- Clamps the front bearings' inner rings on a shaft, and forms the turning half of an air seal that never touches.
- Datum: the front face of the first inner ring, z = 0, forwards positive.
- Shaft: M10 x 0.75 thread, from z = 1.3 to 9.6.
- Inner ring 13 mm outside; the outer ring, which stands still, begins at 16.8.
- Fixed cap around it: bore 16.4 to z = 4.2, 14.3 to z = 6.6, 12.3 to its front at z = 9.8. The cap is fitted afterwards, from the front.
- Up to 60,000 rpm; the shaft may move 0.012 mm sideways.
- Air flows outwards, coolant splashes in front.
- 300 a year.

The nut sits at the coolant's edge, so it is stainless 303, turned from bar. Bearing face and thread are cut in one chucking, which keeps the face square and the clamped rings straight.

Two lands, 12 and 14 mm across, run in the cap's bores with 0.15 all round. The shaft's 0.012 of movement cannot close that. The steps grow towards the bearing, so the cap slides on over them, with 0.4 between the step faces.

At the rear a 12.5 mm foot presses on the inner ring only. Ahead of it the body is 15 mm, with two flats 13 across for a spanner, used before the cap goes on. Nothing in the nut's shape keeps it from working loose: 0.4 / 0.75, just over half a turn, would free the bearings and bring its steps against the cap. So it is fitted with low-strength thread lock, which a spanner can still break. On its way the nut passes the collet's thread, of the same size and further forward on the shaft, and would leave lock there. So the lock goes onto the shaft's clean thread, not into the nut's: one small drop on the foremost turns, which the nut spreads as it is screwed on. The neck behind the thread takes what little is pushed towards the bearings, and the lock cures before the spindle runs.

At 60,000 rpm the rim runs at 47 m/s, and 7,900 x 47² is 17 MPa, well within this steel. The front stops 0.2 inside the cap's face, out of the way of tools.

The part in CadQuery (millimetres):

```python
"""Labyrinth nut. Here z = 0 is its front face, and z runs back to the inner ring, which it meets at z = 9.6."""

import cadquery as cq


def steps(*rows, edge=0.3, bore=False):
    """Outline of a stepped shaft or bore from z = 0: rows are (diameter, end); outside edges are broken."""
    side = -1 if bore else 1
    points, start = [], 0
    for k, (d, end) in enumerate(rows):
        broken = d - 2 * side * edge
        rises = k == 0 or side * (d - rows[k - 1][0]) > 2 * edge + 0.05
        falls = k == len(rows) - 1 or side * (d - rows[k + 1][0]) > 2 * edge + 0.05
        points += [(broken, start), (d, start + edge)] if rises else [(d, start)]
        points += [(d, end - edge), (broken, end)] if falls else [(d, end)]
        start = end
    return points


INNER_LAND = 12.5
BEARING_AT = 7.5
NOSE_HEAD_L = 2.3
NOSE_CAP_L = NOSE_HEAD_L + BEARING_AT
SEAL_LANDS = (12, 14)
NUT_L = 10.8
NUT_THREAD = (10, 0.75, 3.4, NUT_L)
FRONT_NUT_L, FRONT_NUT_FLATS, FRONT_NUT_FLATS_AT = NOSE_CAP_L - 0.2, 13, 5.8
FRONT_NUT_OUT = steps((SEAL_LANDS[0], 3.4), (SEAL_LANDS[1], FRONT_NUT_FLATS_AT), (15, 8.3), (INNER_LAND, FRONT_NUT_L), edge=0.15)


def turned(outline):
    """The solid between an outline and the axis."""
    points = [(0, outline[0][1]), *[(d / 2, z) for d, z in outline], (0, outline[-1][1])]
    return cq.Workplane("XZ").polyline(points).close().revolve(360, (0, 0, 0), (0, 1, 0))


def flats(across, start, end, count=2):
    """What is milled away to leave flats; the first faces +x."""
    return (
        cq.Workplane("XY")
        .workplane(offset=start)
        .polarArray(across, 0, 360, count)
        .rect(across, across)
        .extrude(end - start)
    )


nut = (
    turned(FRONT_NUT_OUT)
    .cut(flats(FRONT_NUT_FLATS, FRONT_NUT_FLATS_AT, FRONT_NUT_L))
    .faces(">Z")
    .workplane(origin=(0, 0, 0))
    .hole(NUT_THREAD[0])  # M10 x 0.75, fitted with low-strength thread lock
)

result = nut
```
